Design the lid of a chiller's water tank, 400 a year. The evaporator, 0.8 kg, hangs from it, and its tubes are brazed into the refrigerant circuit for good. Users still need a hand in the tank. Water holds up to 30% glycol.

Datum: cabinet's front left corner on the floor, mm, x right, y back.
- Tank frame, stainless: x 8 to 308, y 80 to 478. M4 threads at x = 15 and 301, y = 129, 204, 279, 354, 429; and at y = 87 and 471, x = 78, 158, 238. A gasket on spacers lies between.
- Evaporator tubes, stainless, 9.52: (253, 154) and (253, 404). Two stainless stays meet the underside at y = 299.
- Fill neck, stainless, bore 34, outside 42: (135, 145).
- Hatch, 124 × 152, centred on (149, 260), on a gasket. M4 screws at x = 95 and 203, y = 192, 260, 328. It carries sensors that hang into the tank.

Once the evaporator is brazed in, this lid can't come off, so the way into the tank has to be through it. I cut an opening of 92 by 120 mm under the hatch, big enough for a hand and for the sensors to lift out. It leaves a 16 mm strip all round for the hatch's gasket, with 5.3 mm of metal between the opening and the nearest screw holes. Left square, as the laser cuts them, the opening's edges can cut a hand that reaches in, so both, top and bottom, are deburred to a 0.3 mm break. That leaves 15.7 mm of the gasket's strip flat, and 5 mm of flat beside the screw holes.

The lid is flat 1.2 mm stainless 304, laser cut. It stands the glycol, and neck, tubes and stays can be TIG welded to it, so those joints need no seals. The holes for the evaporator's tubes are 9.7 mm, close enough to weld round. The hole at the neck is 34 mm, equal to its bore, so the neck stands on the sheet.

Sixteen 5 mm holes give the M4 screws 0.5 mm of play each way. The six for the hatch are 5.4 mm and take clinch nuts, since nobody can hold a loose nut inside the tank.

CAD program (build123d, mm):

```python
"""Tank lid."""

from math import cos, radians
from build123d import *

UP = (0, 0, 1)
DOWN = (0, 0, -1)
LEFT = (-1, 0, 0)
BACK = (0, 1, 0)
HANGING = (Align.CENTER, Align.CENTER, Align.MAX)
W = 400
D = 550
TOP = 525
T, BASE_T = 1.2, 2  # sheet thickness: this lid, the cabinet's base
INSET = 12
SEAM_INSET = 16
FLOOR = 72
DECK = 336
DECK_TOP = DECK + T
M4_CLEAR = 5
CLINCH_M4 = 5.4
COLUMN_W = 85
HOOD_X = (COLUMN_W + W) / 2
CORE_X, CORE_L, CORE_Z = 215, 260, (FLOOR + DECK) / 2
CORE_BACK = 160
FIN_Y = 92
TUBE_PITCH = 30
SOCKET = 7
TUBES = [((-1) ** i * TUBE_PITCH * cos(radians(30)) / 2, (7.5 - i) * TUBE_PITCH / 2) for i in range(16)]
FAN_CIRCLE = 250
FAN_BOLTS = [tuple(place.position)[:2] for place in PolarLocations(FAN_CIRCLE / 2, 4, 45)]
FAN_AT = (CORE_X, CORE_BACK + T, CORE_Z)
LANE_X = 382
BAY_Y = 510
HOT_TEE = (240, BAY_Y, 180)
TEE_ARM = 13
SOLENOID_L = 110
DRIER_L = 80
DRIER_Y = 426
CLIP_T = 1.2
CLIP_REACH = 17
LINE_REACH = 14
PILLAR_L = 16
COIL_X = 148
COIL_Y = 279
COIL_R = 105
RISER_X = COIL_X + COIL_R
RISER_REACH = 125
RISER_TOP = 496
COIL_OUT, COIL_IN = (RISER_X, COIL_Y - RISER_REACH, RISER_TOP), (RISER_X, COIL_Y + RISER_REACH, RISER_TOP)
CAPILLARY_PITCH = 3
CAPILLARY_TURNS = 10.5
CAPILLARY_Z = 471.2
DRIER_Z = CAPILLARY_Z + CAPILLARY_TURNS * CAPILLARY_PITCH
SOLENOID_Z = HOT_TEE[2] + TEE_ARM - SOCKET
POST_Y = BAY_Y + 9
SOLENOID_HOLES = [(-6, SOLENOID_L / 2 + z) for z in (-8, 8)]
CORE_IN, CORE_OUT = [(FIN_Y + y, CORE_Z + z) for y, z in (TUBES[0], TUBES[-1])]
FEED_CLIPS, LIQUID_CLIPS = [(LANE_X, y, CORE_IN[1]) for y in (180, 450)], [(LANE_X, y, CORE_OUT[1]) for y in (230, 480)]
TRAY_T = 2
TRAY_FLOOR = DECK_TOP + TRAY_T
TANK_X0 = 26
TANK_X1 = 290
TANK_Y0 = 98
TANK_Y1 = 460
RIM_Z = 460
TANK_X, TANK_Y, TANK_W, TANK_L = (TANK_X0 + TANK_X1) / 2, (TANK_Y0 + TANK_Y1) / 2, TANK_X1 - TANK_X0, TANK_Y1 - TANK_Y0
RIM = 18
RIM_INSET = 11
SQUEEZED = 2
LID_Z = RIM_Z + SQUEEZED
LID_TOP = LID_Z + T
HATCH_AT = (149, 260)
HATCH_OPENING = (92, 120)
HATCH_BREAK = 0.3  # on the opening's edges, where a hand reaches in
HATCH_SCREWS = [(x, y) for x in (-54, 54) for y in (-68, 0, 68)]
CAP = (135, 145)
NECK_BORE = 34
COLUMN_X = COLUMN_W / 2
VALVE_Z = 299
LOCK_SCREWS = [(24, -14), (24, 14)]
PUMP_X = 75
PUMP_Y = 425
PUMP_AXIS = 55
PUMP_HEAD = -65
PUMP_IN = (PUMP_X, PUMP_Y + PUMP_HEAD - 15, FLOOR + PUMP_AXIS)
PUMP_DRAIN = (*PUMP_IN[:2], PUMP_IN[2] - 34)
TRAY_OUT = (140, 370, DECK_TOP)
TANK_RETURN = (140, TANK_Y1 + T, 370)
PORTS = [(x, D - T, z) for x, z in ((COLUMN_X, VALVE_Z), TANK_RETURN[::2], (TRAY_OUT[0], 240), (TRAY_OUT[0], PUMP_DRAIN[2]))]  # outlet, return, overflow, drain
WALL_X = 314
CORE_FLANGES = [CORE_X + side * (CORE_L / 2 + INSET) for side in (-1, 1)]
SCREWS = {
    "core foot": (DOWN, [(x, y, FLOOR - BASE_T) for x in CORE_FLANGES for y in (105, 145)]),
    "core top": (UP, [(x, y, DECK_TOP) for x in CORE_FLANGES for y in (115, 145)]),
    "shroud": (BACK, [(x, CORE_BACK + T, CORE_Z + z) for x in CORE_FLANGES for z in (-95, 95)]),
    "fan": (BACK, [(CORE_X + x, FAN_AT[1] + 3, CORE_Z + z) for x, z in FAN_BOLTS]),
    "rear low": (BACK, [(x, D - T, FLOOR - 13.5) for x in (60, W / 2, W - 60)]),
    "rear deck": (BACK, [(x, D - T, DECK_TOP - INSET) for x in (80, W / 2, W - 80)]),
    "post foot": (UP, [(HOT_TEE[0], POST_Y + INSET, FLOOR + T)]),
    "post top": (UP, [(HOT_TEE[0], POST_Y + INSET, DECK_TOP)]),
    "solenoid": (BACK, [(HOT_TEE[0] + x, POST_Y + T, SOLENOID_Z + z) for x, z in SOLENOID_HOLES]),
    "feed clips": (DOWN, [(x - LINE_REACH, y, DECK_TOP - PILLAR_L - 2 * CLIP_T) for x, y, _ in FEED_CLIPS]),
    "liquid clips": (UP, [(x - LINE_REACH, y, FLOOR - BASE_T + PILLAR_L + 2 * CLIP_T) for x, y, _ in LIQUID_CLIPS]),
    "port locks": (BACK, [(x + across, y + BASE_T, z + up) for x, y, z in PORTS for across, up in LOCK_SCREWS]),
    "tank": (UP, [(TANK_X + x, y, TRAY_FLOOR + T) for y in (TANK_Y0 - 24, TANK_Y1 + 24) for x in (-70, 70)]),
    "lid sides": (UP, [(x, TANK_Y + y, LID_TOP) for x in (TANK_X0 - RIM_INSET, TANK_X1 + RIM_INSET) for y in range(-150, 151, 75)]),
    "lid ends": (UP, [(TANK_X + x, y, LID_TOP) for y in (TANK_Y0 - RIM_INSET, TANK_Y1 + RIM_INSET) for x in (-80, 0, 80)]),
    "wall foot": (UP, [(WALL_X + INSET, y, DECK_TOP + T) for y in (100, 150, 410, 500)]),
    "wall rear": (BACK, [(WALL_X + INSET, D - T, z) for z in (365, 485)]),
    "drier": (LEFT, [(WALL_X - 2 * CLIP_T, DRIER_Y + DRIER_L / 2, DRIER_Z - CLIP_REACH)]),
    "column rear": (BACK, [(COLUMN_X, D - T, TOP - SEAM_INSET)]),
    "hood rear": (BACK, [(HOOD_X + x, D - T, TOP - SEAM_INSET) for x in (-115, 115)]),
    "seam": (LEFT, [(COLUMN_W - T, SEAM_INSET, z) for z in (120, 332)] + [(COLUMN_W - T, y, TOP - SEAM_INSET) for y in (90, 300, 510)]),
    "right rear": (BACK, [(W - 14, D, z) for z in (100, 295, 490)]),
    "left rear": (BACK, [(14, D, z) for z in (100, 295, 490)]),
}


def at(point, way, x_dir=None):
    return Plane(point, x_dir=x_dir, z_dir=way).location


def ahead(point, way, distance):
    return tuple(Vector(point) + Vector(way) * distance)


def seats(*groups, below=0):
    """The screws of these groups, at some depth under their heads."""
    return [at(ahead(point, SCREWS[group][0], -below), SCREWS[group][0]) for group in groups for point in SCREWS[group][1]]


def pierce(places, d=M4_CLEAR, t=T):
    with Locations(*places):
        Cylinder(d / 2, t, align=HANGING, mode=Mode.SUBTRACT)


def lid_blank(z, t, hole, centre, window):
    with BuildPart() as blank:
        with BuildSketch(Plane.XY.offset(z)):
            with Locations((TANK_X, TANK_Y)):
                RectangleRounded(TANK_W + 2 * RIM, TANK_L + 2 * RIM, 3)
            with Locations(centre):
                RectangleRounded(*window, 3, mode=Mode.SUBTRACT)
        extrude(amount=t)
        pierce(seats("lid sides", "lid ends"), hole, LID_TOP - z)
    return blank.part


def hatch_seats(z):
    return [Pos(*HATCH_AT, z) * Pos(*point) for point in HATCH_SCREWS]


with BuildPart() as lid:
    add(lid_blank(LID_Z, T, M4_CLEAR, HATCH_AT, HATCH_OPENING))
    sides = lid.faces().sort_by(Axis.Z)
    rims = [max(side.inner_wires(), key=lambda wire: wire.length) for side in (sides[0], sides[-1])]  # the opening's, below and above
    chamfer([edge for rim in rims for edge in rim.edges()], HATCH_BREAK)
    pierce([(*CAP, LID_TOP)], NECK_BORE)
    pierce(hatch_seats(LID_TOP), CLINCH_M4)
    pierce([(*COIL_IN[:2], LID_TOP), (*COIL_OUT[:2], LID_TOP)], 9.7)

result = lid.part
```
